Two mains cables enter a car charger through glands that only seal. Behind each gland, this part must hold the cable so that a pull never reaches the terminals.

- The worst pull is 150 N along the cable.
- The sheath is rubbery and 14 mm across. Squeeze it by 2 mm.
- Datum: the tops of two bosses in the housing, midway between them. The bosses are 26 mm apart across the cable, 7.5 mm in diameter, and cored for 3.5 mm tapping screws.
- Below, the cable rests in a saddle whose groove has a radius of 7 mm and its lowest point 8 mm under the datum. The saddle is about 2.6 mm thick along the cable and stands midway between the bosses.
- The cable's cores may reach 87 °C, and bare mains parts are near, so it must not feed a flame.
- Two per charger, 40,000 a year.
- Fitted from above with a screwdriver.

The clamp has to keep its squeeze for years on a warm cable. I mould it in PA6 with 30 % glass, V0 grade: the glass keeps it stiff and slows creep, and the grade resists flame.

It is a bridge 35 mm long, 9 mm wide and 9 mm high that lands on both bosses. The squeeze therefore comes from the shape and not from the screws' torque. The crown of its 7 mm radius groove is 4 mm above the bosses and the saddle's lowest point is 8 mm below, which leaves 12 mm for the 14 mm sheath.

The underside is cored out to 4.4 mm wide, leaving two jaws 2.3 mm thick. They press on the sheath on either side of the saddle, so the cable is kinked slightly as well as squeezed. The core also keeps the walls near 2.5 mm, where a solid block would sink.

The screw holes are 3.8 mm at the bottom and widen upward by 1° a side for release. Grip at 150 N is to be tested.

The model, in OpenSCAD:

```openscad
// Cable clamp.

$fn = 96;

CABLE_D = 14;
CLAMP_SPAN = 26;
CLAMP_GAP = 2;
CLAMP_H = 9;
PINCH = 2;
TAPER = 1;
eps = 0.01;

function lean(height, draft = TAPER) = abs(height) * tan(draft);

// A solid cone that widens from its tip to its root, run on by eps at both ends. It cuts the screw holes.
module boss(d, tip, root, draft = TAPER) {
    translate([0, 0, tip - eps])
        cylinder(
            h = root - tip + 2 * eps,
            r1 = d / 2 - lean(eps, draft),
            r2 = d / 2 + lean(root - tip + eps, draft)
        );
}

// A slot that narrows upwards.
module tapered_slot(span, width, height) {
    hull()
        for (x = [-span / 2, span / 2])
            translate([x, 0, 0])
                cylinder(h = height, r1 = width / 2, r2 = width / 2 - lean(height));
}

// A rounded rectangle that narrows upwards, run on by eps below z = 0.
module tapered_core(length, width, r, height) {
    hull()
        for (x = [-1, 1], y = [-1, 1])
            translate([x * (length / 2 - r), y * (width / 2 - r), -eps])
                cylinder(h = height + eps, r1 = r + lean(eps), r2 = r - lean(height));
}

difference() {
    tapered_slot(CLAMP_SPAN, 9, CLAMP_H);

    // cored out, which leaves two jaws astride the saddle
    tapered_core(CLAMP_SPAN - 8, 4.4, 1, CLAMP_H - 2.5);

    translate([0, 0, -CLAMP_GAP - PINCH / 2])
        rotate([90, 0, 0])
            cylinder(h = 10, d = CABLE_D, center = true);

    for (x = [-CLAMP_SPAN / 2, CLAMP_SPAN / 2])
        translate([x, 0, 0])
            boss(3.8, 0, CLAMP_H);
}
```
